- The arm of a micro servo that pushes and pulls a boat's steering rod.
- Datum: top face of the servo's turret, z = 0, on the output axis.
- Output shaft: acetal, 20-tooth spline, 4.8 mm over the teeth and 4.4 at their roots, from z = 0.3 to 3.4, with a pilot hole for the screw.
- Screw: 2 x 5 mm, head 3.8 across and 1.0 high. Fitters press on it with 45 N.
- Rod: needs a 1 mm hole, 12 mm from the axis.
- Load: 12.25 N along the rod, both ways; 0.147 N m on the spline.
- Room: nothing above z = 8, nothing beyond a 20 mm radius.
- Must come off and go back on by hand. Splashed now and then.
- Volume: 500,000 a year.

Nylon is tough enough for a part that gets knocked and refitted, and moulding forms the spline at no extra cost.

The hub is 7 mm across, which leaves 1.1 round the spline. The socket is 2.4 deep and 0.02 tight on diameter, with a tapered mouth to start it by hand. At stall the flanks see about 0.147 / 0.0023 = 64 N, or 8 MPa. The screw clamps a 0.9 mm web onto the shaft's end, and its head sits in a 4.8 counterbore, below the top of the hub.

The arm is 1.4 thick and tapers from 6.4 wide at the axis to 3.9 at its 17.5 mm tip. At the hub's edge the rod's 12.25 N acts on a lever of 8.5 mm, which gives 104 / 8.1 = 13 MPa across the 5.9 mm width, easy for nylon. The rod hole bears about 9 MPa.

The part in CadQuery (millimetres):

```python
"""Horn. z = 0 is the hub's underside, 1 mm above the turret's top face; the arm points to -y.

SPLINE_TOP, HORN_Z, HORN_TOP, ARM_TOP and HEAD_SEAT count from the servo's base, 26.5 mm below that face.
"""

import math
import cadquery as cq

EDGE_R = 0.2
DRAFT = 0.5
LEAD_IN = 0.15
SPLINE_D, SPLINE_ROOT, SPLINE_TEETH = 4.8, 4.4, 20  # 9 g class spline, 4.8 x 20 teeth
SPLINE_GRIP = 0.02  # on diameter: the horn is a push fit
SPLINE_TOP = 29.9
HORN_Z, HORN_TOP, HUB_D = 27.5, 31.9, 7
ARM_TOP, ARM_T, ARM_REACH, ARM_ROOT_W, ARM_TIP_W = 31.6, 1.4, 17.5, 6.4, 3.9
ROD_R, ROD_HOLE = 12, 1
HEAD_SEAT, HEAD_BORE = 30.8, 4.8
HORN_HOLE = 2.2


def polar(radius, degrees):
    return radius * math.cos(math.radians(degrees)), radius * math.sin(math.radians(degrees))


def spline_outline(z, play=0):
    pitch = 360 / SPLINE_TEETH
    tooth = [(SPLINE_ROOT, -0.38), (SPLINE_D, -0.12), (SPLINE_D, 0.12), (SPLINE_ROOT, 0.38)]
    points = [polar(d / 2 + play, (k + share) * pitch) for k in range(SPLINE_TEETH) for d, share in tooth]
    return cq.Workplane("XY", origin=(0, 0, z)).polyline(points).close()


top, arm = HORN_TOP - HORN_Z, ARM_TOP - ARM_T - HORN_Z

blade = (
    cq.Workplane("XY", origin=(0, 0, arm))
    .polyline([
        (-ARM_ROOT_W / 2, 0),
        (-ARM_TIP_W / 2, -ARM_REACH),
        (ARM_TIP_W / 2, -ARM_REACH),
        (ARM_ROOT_W / 2, 0),
    ])
    .close()
    .extrude(ARM_T)
    .edges("|Z").edges("<Y").fillet(ARM_TIP_W / 2 - EDGE_R / 2)
    .faces(">Z").edges().fillet(EDGE_R)
)

# The hub is widest at the arm's underside and drafted both ways from there.
slope = math.tan(math.radians(DRAFT))
hub = (
    cq.Workplane("XZ")
    .polyline([
        (0, 0),
        (HUB_D / 2 - arm * slope, 0),
        (HUB_D / 2, arm),
        (HUB_D / 2 - (top - arm) * slope, top),
        (0, top),
    ])
    .close()
    .revolve(360, (0, 0), (0, 1))
    .faces(">Z").edges().fillet(EDGE_R)
)

lead_in = cq.Workplane(
    obj=cq.Solid.makeCone(
        SPLINE_D / 2 + LEAD_IN, SPLINE_ROOT / 2 - LEAD_IN, (SPLINE_D - SPLINE_ROOT) / 2 + 2 * LEAD_IN
    )
)

horn = (
    blade.union(hub)
    .cut(spline_outline(0, -SPLINE_GRIP / 2).extrude(SPLINE_TOP - HORN_Z))
    .cut(lead_in)
    .faces(">Z").workplane(origin=(0, 0, top))
    .cboreHole(HORN_HOLE, HEAD_BORE, HORN_TOP - HEAD_SEAT)
    .faces(">Z").edges(cq.selectors.RadiusNthSelector(0)).chamfer(LEAD_IN)
    .faces(">Z").workplane(origin=(0, -ROD_R, top))
    .hole(ROD_HOLE)
)

result = horn
```
